A robot's slide needs a shelf beside it for cables and valves, 400 a year. Datum: the arm's axis; z = 0 on the slide's top.

Slide: M6 threads at x 150, y 55/102/140; its edge is at x 175.

On the shelf, at z 19.8:
- a cable chain, 58 wide, arriving over the edge at y 192; M5 at x 316/358, y 177
- a post, M5 at x 224.8, y 48/72
- cables passing down at (245, 128), through a 26 mm grommet, and at (261, 79), through an oval one of 10 x 16

Underneath: a valve block, 70 x 84 x 50, on M4 at x 312, y 84/156.

A cover screws on from behind at y 202, its 1.5 mm sheet outside: M4 at x 279/344, z −4.2. It closes at y 64 in front and x 374 outside.

In all it carries about 2.5 kg.

The shelf sticks out 195 mm past the slide. 2.5 kg at 150 mm gives 3.7 N m on a section 152 mm wide; in 4 mm sheet that is 9 MPa. The thickness is there for stiffness and for the pressed nuts.

It is DC01, laser cut and bent, zinc plated. Two 45 degree bends lift it from the slide's top to the chain's height, so no spacers are needed.

All screws but the three into the slide go into self-clinching nuts, since the far side is hard to reach once the cover is on. A lip, 102 mm long, is bent down at the back and takes the cover's two screws.

The front corner beyond x 248 is cut back to y 68, which keeps it inside the cover. A 26 mm hole and a 10 x 16 slot take the grommets.

CAD program (CadQuery, mm):

```python
"""Runner chain table. Its x and y start at the arm's axis, but heights are measured from the underside of the robot's foot: the slide's top, z = 0 in the brief, lies at z = 730 here."""

from math import pi, tan
import cadquery as cq

CLEAR = {3: 3.4, 4: 4.5, 5: 5.5, 6: 6.6, 8: 9, 10: 11, 12: 13.5}
CLINCH = {3: (4.2, 6.3, 1.5), 4: (5.4, 7.9, 2), 5: (6.4, 8.7, 2)}  # self-clinching nuts: hole, body, height

CARRIAGE_X = 492
MEMBER_X = 129
MEMBER_H = 110
MEMBER_Z = 570
MEMBER_TOP = MEMBER_Z + MEMBER_H
GUIDE_H = 30
SLIDE_Z, SLIDE_T = MEMBER_TOP + GUIDE_H, 20
SLIDE_TOP = SLIDE_Z + SLIDE_T
TABLE_T = 4
COVER_T = 1.5
COVER_X = 845
RUNNER_AT = (471, -482)  # on the beam's coordinates
TABLE_SCREWS = (55, 102, 140)
CHAIN_JOINTS = 9
CHAIN_PITCH = 25
CHAIN_TAB = 30
CHAIN_GAP = CHAIN_PITCH / tan(pi / 2 / CHAIN_JOINTS)
Y_CHAIN = (58, 38)
Z2_CHAIN = (50, 28)
Y_CHAIN_X = 808
Y2_CHAIN_BEND, Y2_CHAIN_LINKS = -90, (17, 8)
Z2_CHAIN_X, Z2_CHAIN_Y = 105, 60
TABLE_TOP = MEMBER_Z + Y_CHAIN[1] + CHAIN_GAP
COVER_Y = (64, 202)
VALVES, VALVES_AT, TUBE_HOLE = (70, 60, 50), (312, 120), (245, 128)
TUBE_HOLE_D, TUBE_SLOT_W = 26, 10
TUBE_SLOT = (16, (261, Z2_CHAIN_Y + 19))  # under the rising runs of the arched chains


def pair(half, about=0):
    return about - half, about + half


def grid(us, vs):
    return [(u, v) for u in us for v in vs]


def round_bends(sheet, bends):
    """Rounds the edges whose middles are given, each with its radius."""
    for middle, radius in bends:
        sheet = sheet.edges(cq.selectors.NearestToPointSelector(middle)).fillet(radius)
    return sheet


root = pair(MEMBER_X, CARRIAGE_X - RUNNER_AT[0])[1]
end = COVER_X - RUNNER_AT[0] - 3.5
low, high = SLIDE_TOP + TABLE_T / 2, TABLE_TOP - TABLE_T / 2
front, lip = 40, COVER_Y[1] - COVER_T - TABLE_T / 2
post_x = Z2_CHAIN_X + CHAIN_GAP
inside, outside = TABLE_T, 2 * TABLE_T  # radii of the bends

# the sheet that rises from the slide to the chains' ends
back = lip - 1.5 * TABLE_T
middle_y = (front + back) / 2
foot_x, rise_x = root + 27, root + 27 + high - low
mitre = TABLE_T / 2 * tan(pi / 8)
table = (
    cq.Workplane("XZ", origin=(0, back, 0))
    .polyline([
        (root - 20, SLIDE_TOP),
        (foot_x + mitre, SLIDE_TOP),
        (rise_x + mitre, TABLE_TOP - TABLE_T),
        (end, TABLE_TOP - TABLE_T),
        (end, TABLE_TOP),
        (rise_x - mitre, TABLE_TOP),
        (foot_x - mitre, SLIDE_TOP + TABLE_T),
        (root - 20, SLIDE_TOP + TABLE_T),
    ])
    .close()
    .extrude(back - front)
)
table = round_bends(table, [
    ((foot_x + mitre, middle_y, SLIDE_TOP), outside),
    ((foot_x - mitre, middle_y, SLIDE_TOP + TABLE_T), inside),
    ((rise_x + mitre, middle_y, TABLE_TOP - TABLE_T), inside),
    ((rise_x - mitre, middle_y, TABLE_TOP), outside),
])

# the lip that carries the cover
lip_in, lip_out = pair(TABLE_T / 2, lip)
flange = (
    cq.Workplane("YZ", origin=(end - 110, 0, 0))
    .polyline([
        (lip - 3 * TABLE_T, TABLE_TOP),
        (lip - 3 * TABLE_T, TABLE_TOP - TABLE_T),
        (lip_in, TABLE_TOP - TABLE_T),
        (lip_in, TABLE_TOP - 34),
        (lip_out, TABLE_TOP - 34),
        (lip_out, TABLE_TOP),
    ])
    .close()
    .extrude(102)
)
flange = round_bends(flange, [
    ((end - 59, lip_in, TABLE_TOP - TABLE_T), inside),
    ((end - 59, lip_out, TABLE_TOP), outside),
])

notch = cq.Workplane("XY", origin=(post_x + 1, front, low)).box(
    end - post_x - 1, COVER_Y[0] + 4 - front, TABLE_TOP - low, centered=False
)
table = table.union(flange).cut(notch)

# holes for screws, clinched nuts and tubes
chain_y = Y2_CHAIN_BEND - Y2_CHAIN_LINKS[1] * CHAIN_PITCH - CHAIN_TAB / 2 - RUNNER_AT[1]
chain_nuts = grid(pair(Y_CHAIN[0] / 2 - 8, Y_CHAIN_X - RUNNER_AT[0]), [chain_y])
post_nuts = grid([post_x - 22], pair(Z2_CHAIN[0] / 2 - 13, Z2_CHAIN_Y))
valve_nuts = grid([VALVES_AT[0]], pair(VALVES[1] / 2 + 6, VALVES_AT[1]))
cover_nuts = grid([COVER_X - RUNNER_AT[0] - x for x in (30, 95)], [TABLE_TOP - 24])

table = (
    table.copyWorkplane(cq.Workplane("XY", origin=(0, 0, TABLE_TOP)))
    .pushPoints(grid([root], TABLE_SCREWS))
    .hole(CLEAR[6])
    .pushPoints(chain_nuts + post_nuts)
    .hole(CLINCH[5][0])
    .pushPoints(valve_nuts)
    .hole(CLINCH[4][0])
    .pushPoints([TUBE_HOLE])
    .hole(TUBE_HOLE_D)
    .pushPoints([TUBE_SLOT[1]])
    .slot2D(TUBE_SLOT[0], TUBE_SLOT_W, 90)
    .cutBlind(-TABLE_T)
)
result = (
    table.copyWorkplane(cq.Workplane("XZ", origin=(0, lip_in, 0)))
    .pushPoints(cover_nuts)
    .hole(CLINCH[4][0])
)
```
